A 28 mm loudspeaker lies face down in a round seat in a toy's belly, and something has to hold it there without a buzz. That's your part.

Take the speaker's axis as datum, with z = 0 at the top of two bosses at x ±20, each cored for a 2.6 mm tapping screw. The speaker's front is at z −5. The back of its rim is at −3.9 and carries a foam ring, 28 outside, 24 inside and 1.5 thick, which wants 0.5 mm of squeeze. Inside the rim the basket is up to 23.4 mm across, and its magnet reaches z 0. Vents and solder pads on the back must stay open, with two thin wires leaving upward. The seat's wall ends at z −3.5.

The only loads are the foam and the 5.5 g speaker in a half-metre fall. It's dry in there. We build 100,000 toys a year, with one speaker each.

Pressing on the magnet would be simpler, but the seal is at the rim, so the force should go there all the way round. I use a ring on a flat bridge. The ring reaches down to z −2.9, which leaves 1.0 mm for the 1.5 mm foam and gives the squeeze asked for. The screws pull the bridge down on to its bosses, so the squeeze doesn't depend on how hard they are tightened.

The ring is 27.6 mm outside and about 24.5 mm inside. That bears on most of the foam's width, clears the 23.4 mm basket and leaves the vents and wires open. The bridge is 1.6 mm thick and narrows to 6.4 mm wide ears with 2.8 mm holes.

ABS is stiff enough for so small a load. The shape is flat on top, so it moulds in one half of a simple tool under a plain plate.

The part in CadQuery (millimetres):

```python
"""Speaker clamp. A bridge whose ring presses the speaker's rim on its seat, through a foam ring."""

import math
import cadquery as cq

DRAFT, BOSS_DRAFT = 1, 0.7  # degrees
THIN = 1.6  # thickness of the bridge
CLEAR_D = 2.8
CLAMP_X = 20
SPEAKER_D = 28
SPEAKER_H = 5
SPEAKER_RIM_H = 0.6
SPEAKER_FOAM, SPEAKER_SQUEEZE, SPEAKER_SHEET = (28, 24, 1.5), 0.5, 0.5


def tan(angle):
    return math.tan(math.radians(angle))


def peg(at, tip, root, r, draft=DRAFT):
    """A round boss or core pin along Z: radius r at its tip, wider toward its root, or narrower if draft is negative."""
    long = root - tip
    return cq.Workplane(obj=cq.Solid.makeCone(r, r + long * tan(draft), long, cq.Vector(*at, tip), cq.Vector(0, 0, 1)))


ring, ear = SPEAKER_D / 2, 3.2  # radii of the bridge's middle and ends
# direction from each centre to where the straight sides touch the arcs
nx = (ring - ear) / CLAMP_X
ny = math.sqrt(1 - nx**2)

clamp = (
    cq.Workplane("XY")
    .moveTo(-ring * nx, -ring * ny)
    .threePointArc((0, -ring), (ring * nx, -ring * ny))
    .lineTo(CLAMP_X + ear * nx, -ear * ny)
    .threePointArc((CLAMP_X + ear, 0), (CLAMP_X + ear * nx, ear * ny))
    .lineTo(ring * nx, ring * ny)
    .threePointArc((0, ring), (-ring * nx, ring * ny))
    .lineTo(-CLAMP_X - ear * nx, ear * ny)
    .threePointArc((-CLAMP_X - ear, 0), (-CLAMP_X - ear * nx, -ear * ny))
    .close()
    .extrude(THIN)
)
clamp = clamp.union(
    peg((0, 0), SPEAKER_RIM_H + SPEAKER_SHEET + SPEAKER_FOAM[2] - SPEAKER_SQUEEZE - SPEAKER_H, 0, SPEAKER_D / 2 - 0.2)
)
clamp = clamp.cut(peg((0, 0), -5, 2, SPEAKER_D / 2 - 1.7, -BOSS_DRAFT))
clamp = clamp.cut(
    cq.Workplane("XY").pushPoints([(-CLAMP_X, 0), (CLAMP_X, 0)]).circle(CLEAR_D / 2).extrude(2 * THIN, both=True)
)

result = clamp
```
